An inductive switch reads a steel flag on a moving arm, and this part holds the switch on a fixed aluminium angle. The angle's upright leg is 26 mm high and 3 mm thick, with two 5.5 mm holes 32 mm apart, 16 mm above its foot. Midway between them, 48 mm above the foot, lies the axis of the switch, which has an M18 x 1 barrel and a hexagon 24 mm across flats. The barrel reaches 18 mm forward from the leg's front plane, and the flag passes at 20 mm. Only the switch's 50 g and the machine's vibration load the part. A year's machines take 100.

The switch axis is 22 mm above the top of the angle, so a flat plate standing against the leg is enough. I laser-cut it from 4 mm S235, 52 x 62 mm with 4 mm corners, then tumble and zinc-plate it.

The barrel screws into an M18 x 1 thread in the plate. Four millimetres give four turns, ample for 50 g. Its hexagon stays behind the plate and clears the top of the angle; tightened against the plate, it locks the switch against vibration and leaves 2 mm to the flag.

Two 5.5 mm holes, 32 mm below the switch axis and 32 mm apart, match the angle and stop the plate from turning. The lower edge ends 6 mm above the angle's foot, so it doesn't touch the surface below.

The part in CadQuery (millimetres):

```python
"""Switch plate. The origin is on the switch's axis, halfway through the plate; z is up and the flag is toward -y.
The angle's foot is at z = -48, its front plane at y = 2. SWITCH_Z and SWITCH_SCREW_Z are heights in the machine; only their difference counts here."""

import cadquery as cq

SWITCH_PLATE = (52, 4, 62)
SWITCH_Z = 2963
SWITCH_SCREW_Z = 2931
CLEARANCE = {3: 3.4, 4: 4.5, 5: 5.5, 6: 6.6, 8: 9, 10: 11, 12: 13.5, 14: 15.5, 16: 17.5, 20: 22}


def both(half):
    return -half, half


SWITCH_SCREWS = both(16)

w, t, h = SWITCH_PLATE
plate = (
    cq.Workplane("XY")
    .box(w, t, h)
    .edges("|Y")
    .fillet(4)
    .translate((0, 0, 20 - h / 2))
)
plate = plate.cut(cq.Workplane("XZ").circle(18 / 2).extrude(t, both=True))  # M18 x 1
plate = plate.cut(
    cq.Workplane("XZ")
    .pushPoints([(x, SWITCH_SCREW_Z - SWITCH_Z) for x in SWITCH_SCREWS])
    .circle(CLEARANCE[5] / 2)
    .extrude(t, both=True)
)

result = plate
```
